- The rear side wall of a reel for cover film. It keeps the turns from sliding off backwards, and the film that is left should be visible from behind the reel too.
- Hub: a 76.2 mm seat, 15.5 mm long, in front of an 84 mm flange. The flange's front face is the datum.
- The part lies on that flange. The film's core follows on the same seat: 76.6 mm bore, 90 mm outside, 14 mm wide. A nut then presses the whole stack against the flange, and must grip the core before it reaches the seat's end.
- The film is 13.3 mm wide, in the middle of its core, and has to run 10 mm in front of the datum.
- Full rolls measure 192 mm across.
- A film roller passes 116 mm from the reel's axis.
- Slow turning, room temperature. We need 60 a year.

The film's line sets the thickness. Its middle must run 10 mm in front of the flange and lies 7 mm inside the core, so the disc is 3 mm thick. Disc and core together then measure 17 mm on a 15.5 mm seat, and the nut clamps them with 1.5 mm in hand. A disc of 1.5 mm would leave the core loose.

The outside is 220 mm. That stands 14 mm above a full roll, enough to hold back a turn that slips, and stays 6 mm clear of the film roller. The 76.6 mm hole matches the core's bore and slips over the hub with 0.4 mm of play.

Clear acrylic shows the roll. The disc carries almost nothing: it is squeezed near its hole, between flange and core, and only guides film further out.

A flat ring in this number is laser-cut from sheet. The laser leaves acrylic with a smooth edge, so the film has nothing to catch on.

The part in build123d (millimetres):

```python
"""Rear cover disc."""

import math
from functools import cache
from build123d import *

COVER_DISC = 220
COVER_CORE = 76.6


def outline(*corners):
    """A closed sketch through corners (u, v), rounded where a corner is (u, v, radius)."""
    marks = []
    for before, corner, after in zip(corners[-1:] + corners[:-1], corners, corners[1:] + corners[:1]):
        point = Vector(corner[:2])
        if len(corner) == 2:
            marks.append([point])
            continue
        back, on = (Vector(before[:2]) - point).normalized(), (Vector(after[:2]) - point).normalized()
        half, radius = math.radians(back.get_angle(on)) / 2, corner[2]
        reach, rise = radius / math.tan(half), radius / math.sin(half) - radius
        marks.append([point + back * reach, point + (back + on).normalized() * rise, point + on * reach])
    return lines_and_arcs(marks)


def lines_and_arcs(marks):
    """A closed sketch through corners [point] and arcs [start, middle, end], joined by straight lines."""
    with BuildSketch() as sketch:
        with BuildLine():
            for mark, following in zip(marks, marks[1:] + marks[:1]):
                if len(mark) == 3:
                    ThreePointArc(*mark)
                if (Vector(following[0]) - Vector(mark[-1])).length > 1e-6:
                    Line(mark[-1], following[0])
        make_face()
    return sketch.sketch


def turned(*steps, start=0, hole=0, edge=0):
    """Revolves steps (diameter, length) about z, upward from start, with a through hole and chamfered ends."""
    profile, z = [], start
    for diameter, length in steps:
        profile += [(diameter / 2, z), (diameter / 2, z + length)]
        z += length
    if edge:
        first, last = profile[0][0], profile[-1][0]
        profile = [(first - edge, start), (first, start + edge), *profile[1:-1], (last, z - edge), (last - edge, z)]
    spun((hole / 2, start), *profile, (hole / 2, z))


def spun(*corners, mode=Mode.ADD):
    revolve(Plane.XZ * outline(*corners), Axis.Z, mode=mode)


@cache
def make_rear_cover_disc():
    with BuildPart() as disc:
        turned((COVER_DISC, 3), hole=COVER_CORE)
    return disc.part


result = make_rear_cover_disc()
```
